- Spacer that holds two horizontal plates of a robot's frame exactly 85 mm apart, face to face.
- Each plate is 3 or 4 mm thick and has a 6.6 mm hole on the spacer's axis. Both plates are reached only from their far sides.
- Four spacers share up to 45 kg. With 2 g jolts in a van that makes 330 N along each one; a 50 N push at the robot's head adds 13 N across it and up to 120 N along it.
- Some of them pass through a 22 mm round hole in a plastic cover.
- Must not turn while it is being tightened.
- Dry, indoors. Eight per robot, 24,000 a year.

At 24,000 a year this should be bar stock with as little cutting as possible. Hexagon aluminium bar gives a spanner its grip for nothing. It is sawn, then faced, drilled and tapped at each end, and only the 85 mm between the faces needs care.

The 6.6 mm holes call for M6. The thread is 17 mm deep, nearly three diameters, which suits aluminium. The drill goes 22 mm deep and leaves 38 mm solid in the middle.

I take 17 mm across flats. That leaves 5.5 mm of wall around the screw and a broad face to keep the plates square, while the corners measure 19.6 mm and pass the 22 mm hole. Strength hardly matters: even 450 N on 222 mm² is only 2 MPa.

The model, in FreeCAD:

```python
"""Post."""

import math

import FreeCAD as App
import Part
from FreeCAD import Vector

POST_L = 85
POST_FLATS = 17
POST_THREAD = 17
POST_DRILL = 22
UP = Vector(0, 0, 1)


def rod(d, z0, z1):
    return Part.makeCylinder(d / 2, z1 - z0, Vector(0, 0, z0))


def taper(d0, d1, z0, z1):
    return Part.makeCone(d0 / 2, d1 / 2, z1 - z0, Vector(0, 0, z0))


def tapped_ends(post, length):
    """M6 in both ends of a post."""
    hole = rod(6, 0, POST_THREAD).multiFuse([
        rod(5, 0, POST_DRILL),
        taper(5, 0, POST_DRILL, POST_DRILL + 1.5),
    ]).removeSplitter()
    return post.cut(hole).cut(hole.mirror(Vector(0, 0, length / 2), UP))


corner = POST_FLATS / 2 / math.cos(math.pi / 6)
points = [
    Vector(corner * math.cos(i * math.pi / 3), corner * math.sin(i * math.pi / 3), 0)
    for i in range(6)
]
hexagon = Part.Face(Part.makePolygon(points + [points[0]]))
post = hexagon.extrude(UP * POST_L)
post = tapped_ends(post, POST_L)

result = post.removeSplitter()
Part.show(result)
```
